The left side member of a power wheelchair's base carries the seat's links, the rear drive and the front suspension. Positions are (ahead of the rear axle, above the floor) in mm.

- 12 mm cross shafts, shared with the right rail: (258, 102), (323, 133), (585, 130)
- 10 mm suspension bolts: (425, 100), (462, 107)
- Motor plug, 20 mm passage: (79, 123)
- An 8 mm motor plate lies on the outer face, 160 from the centre plane, and reaches forward to 98
- Link hubs turn inboard, out to 134.2 from the centre plane
- Deck posts stand on top at height 145, at 173, 220, 385 and 548; the floor pan hangs at height 85, at 135, 290 and 520
- Side cover screws: (132, 121), (376, 121)
- The brake reaches forward to 38; the nose cover leans back from 645 at the bottom to 626 at the top
- Bending 95 N m at 258, three times that in jolts
- 2,000 a year

Deck and pan are 60 mm apart, and hubs and motor plate leave 25.8 mm of width. A 25 × 60 box tube fills that space. In 6061-T6 with 2.5 mm walls it has about 4,680 mm³ of section modulus at the 258 bore, so 95 N m gives 20 MPa and a jolt 61 MPa. That leaves room for the softening beside welds.

The tube is sawn, so it needs no tool of its own. It starts at 58, 20 mm clear of the brake, and overlaps the motor plate by 40 mm for the weld. The front is mitred at 30°, from 639 at the bottom to 605 at the top. A square end at 639 would hit the nose cover.

The shaft bores are 12.1 mm and are drilled in line with the right rail after welding, because welding moves them. Deck and side cover screws sit in 4.5 mm holes, each with a 10 mm hole in the opposite wall for head and driver.

The model, in FreeCAD:

```python
"""Left rail. X runs forward from the rear axle; Y and Z start at the tube's middle, 147.5 left of the centre plane and 115 above the floor."""

import math
import FreeCAD as App
import Part
from FreeCAD import Vector

SIDES = (1, -1)  # left, right
LEAD = 0.5  # the lead-in of bores and shaft ends
OMNI_R = 122
WHEELBASE = 540
FRONT_FOOT, REAR_FOOT = (323, 133), (258, 102)  # lower link pivots
FOOT_HINGE = (585, 130)
SWING_PIVOT = (425, 100)
SWING_RISE = math.atan2(OMNI_R - SWING_PIVOT[1], WHEELBASE - SWING_PIVOT[0])
RAIL_IN, RAIL_OUT, RAIL_LOW, RAIL_TOP, TUBE_WALL, TUBE_CORNER = 135, 160, 85, 145, 2.5, 3.5
RAIL_REAR, RAIL_NOSE, RAIL_MITRE = 58, 622, 30
MOTOR_PORT, PORT_D = (79, 123), 20  # the motor's plug passes plate and rail here
SHAFT_D, PIN_D = 12, 10
RIVET_NUT = 6, 10  # M4, flush in the rail's underside, for the floor pan: diameter and length
PAN_SCREWS = (135, 290, 520)
DECK_POSTS = (173, 220, 385, 548)  # the folded seat rests over the first pair
SILL_X = 254
SILL_Z = 121
SILL_SCREW = 122
SWING_STOP = 38

RAIL_W, RAIL_H = RAIL_OUT - RAIL_IN, RAIL_TOP - RAIL_LOW
RAIL_Z = (RAIL_LOW + RAIL_TOP) / 2
SWING_STOP_AT = (SWING_PIVOT[0] + SWING_STOP * math.cos(SWING_RISE), SWING_PIVOT[1] + SWING_STOP * math.sin(SWING_RISE))


def rounded_bar(x0, x1, w, h, corner):
    """A bar along X with rounded long edges."""
    bar = Part.makeBox(x1 - x0, w, h, Vector(x0, -w / 2, -h / 2))
    return bar.makeFillet(corner, [e for e in bar.Edges if e.BoundBox.XLength > (x1 - x0) / 2])


def through(x, z, d):
    """A hole across the rail."""
    return Part.makeCylinder(d / 2, RAIL_W + 2, Vector(x, -RAIL_W / 2 - 1, z), Vector(0, 1, 0))


def eased(x, z, d):
    """A hole across the rail, with a lead-in at each end."""
    sinks = [Part.makeCone(d / 2 + LEAD + 0.5, d / 2, LEAD + 0.5, Vector(x, s * (RAIL_W / 2 + 0.5), z), Vector(0, -s, 0)) for s in SIDES]
    return [through(x, z, d)] + sinks


def sided(x, z, d, side):
    """A hole through one side wall."""
    return Part.makeCylinder(d / 2, TUBE_WALL + 2, Vector(x, side * (RAIL_W / 2 + 1), z), Vector(0, -side, 0))


def topped(x, d, up=1):
    """A hole through one wall from above, or from below with up=-1."""
    return Part.makeCylinder(d / 2, TUBE_WALL + 2, Vector(x, 0, up * (RAIL_H / 2 + 1)), Vector(0, 0, -up))


# The box tube
end = RAIL_NOSE + 20
tube = rounded_bar(RAIL_REAR, end, RAIL_W, RAIL_H, TUBE_CORNER)
tube = tube.cut(rounded_bar(RAIL_REAR - 1, end + 1, RAIL_W - 2 * TUBE_WALL, RAIL_H - 2 * TUBE_WALL, TUBE_CORNER - TUBE_WALL))

# The mitred nose
reach = RAIL_H / 2 + 5
lean = reach * math.tan(math.radians(RAIL_MITRE))
y = -RAIL_W / 2 - 5
nose = Part.Face(Part.makePolygon([
    Vector(RAIL_NOSE + lean, y, -reach),
    Vector(end + 20, y, -reach),
    Vector(end + 20, y, reach),
    Vector(RAIL_NOSE - lean, y, reach),
    Vector(RAIL_NOSE + lean, y, -reach),
])).extrude(Vector(0, RAIL_W + 10, 0))
tube = tube.cut(nose)

# The holes
bores = []
for x, z in (FRONT_FOOT, REAR_FOOT, FOOT_HINGE):
    bores += eased(x, z - RAIL_Z, SHAFT_D + 0.1)
for x, z in (SWING_PIVOT, SWING_STOP_AT):
    bores.append(through(x, z - RAIL_Z, PIN_D + 0.2))
for k in SIDES:
    for side, d in ((1, 4.5), (-1, 10)):
        bores.append(sided(SILL_X + k * SILL_SCREW, SILL_Z - RAIL_Z, d, side))
bores.append(through(MOTOR_PORT[0], MOTOR_PORT[1] - RAIL_Z, PORT_D))
for x in DECK_POSTS:
    bores += [topped(x, 4.5), topped(x, 10, up=-1)]
for x in PAN_SCREWS:
    bores.append(topped(x, RIVET_NUT[0], up=-1))

result = tube.cut(bores).removeSplitter()
Part.show(result)
```
